Two pinions on opposite sides, at 48 mm centres, drive this gear at a ratio of 3:1, and it turns the chain sheave of a 3 t hand hoist with 1,010 N m at rated load, 1,260 at proof and 4,040 without breaking. Each pinion has 8 teeth of module 3, a 25 degree pressure angle and a profile shift of +0.3. The sheave's end measures 39.4 mm over eight round-bottomed flutes, 8 mm in diameter on a 21.25 mm radius; from the flutes' closed ends, a circlip 44.4 mm across bears at 27.5 mm and must be spread in place, the sheave ends at 32 mm, bearing flanges stand 0.7 mm behind and the next two wheels begin at 32.8 mm. The gears run in grease, and we need 6,000 a year.

A ratio of 3:1 from 8 teeth means 24. A profile shift of -0.3 balances the pinion's +0.3 and keeps the centres at 48 mm.

Each pinion pushes with 1,010 N m / 0.036 m / 2 = 14 kN. The face is therefore 32 mm wide, nearly all of the 33.5 mm between the neighbours, which brings the load to 440 N per millimetre. That is still high for module 3, so flank life has to be tested.

The circlip would cost 4.5 mm of that width if it sat outside the gear. I sink it in a counterbore 4.5 mm deep and 51 mm wide, which leaves 3.3 mm round the clip for spreading it. Between counterbore and tooth roots 5.8 mm of steel remains.

Eight round lobes in the bore fill the sheave's flutes over 27.5 mm. They bear with about 1,010 N m / (18.5 × 8 × 27.5 × 2.4 mm³) = 103 MPa.

The blank is turned, broached and hobbed from 16MnCr5, then carburised for hard flanks over a tough core.

CAD program (build123d, mm):

```python
"""Load gear. z = 0 is the counterbored face, level with the sheave's end; the flutes' closed ends are at z = 32."""

import math
from build123d import *

SPLINE_D, FLUTE_D, FLUTE_R, FLUTES = 39.4, 8, 21.25, 8
MODULE = 3
PRESSURE = 25
BACKLASH = 0.12
WHEEL = (24, -0.3, 1)
LOAD_GEAR_W = 32
CLIP_ROOM = 51
CLIP_DEPTH = 4.5


def polar(r, degrees):
    return r * math.cos(math.radians(degrees)), r * math.sin(math.radians(degrees))


def tip_d(gear):
    count, shift, addendum = gear
    return MODULE * (count + 2 * (shift + addendum))


def teeth(gear, backlash=BACKLASH):
    """An involute spur gear with a tooth on +x."""
    count, shift, _ = gear
    pressure, pitch, tip = math.radians(PRESSURE), MODULE * count / 2, tip_d(gear) / 2
    base, root = pitch * math.cos(pressure), pitch + (shift - 1.25) * MODULE
    involute = lambda r: math.tan(a := math.acos(min(base / r, 1))) - a
    half = lambda r: math.degrees((MODULE * (math.pi / 2 + 2 * shift * math.tan(pressure)) - backlash) / (2 * pitch) + involute(pitch) - involute(r))
    foot = root + (0.5 - shift / 4) * MODULE
    flank = [(root, half(foot) + math.degrees(0.35 * MODULE / root))] + [(r, half(r)) for r in (foot + (tip - foot) * k / 5 for k in range(6))]
    with BuildSketch() as s:
        with BuildLine():
            for at in (360 * k / count for k in range(count)):
                rise, fall = (Spline([polar(r, at + way * a) for r, a in flank]) for way in (-1, 1))
                RadiusArc(rise @ 1, fall @ 1, -tip)
                RadiusArc(fall @ 0, polar(root, at + 360 / count - flank[0][1]), -root)
        make_face()
    return s.sketch


def load_gear_bore():
    with BuildSketch() as s:
        Circle(SPLINE_D / 2 + 0.04)
        with PolarLocations(FLUTE_R, FLUTES):
            Circle(FLUTE_D / 2 - 0.04, mode=Mode.SUBTRACT)
    return s.sketch


with BuildPart() as p:
    with BuildSketch():
        add(teeth(WHEEL))
        add(load_gear_bore(), mode=Mode.SUBTRACT)
    extrude(amount=LOAD_GEAR_W)
    Cylinder(CLIP_ROOM / 2, 2 * CLIP_DEPTH, mode=Mode.SUBTRACT)

result = p.part
```
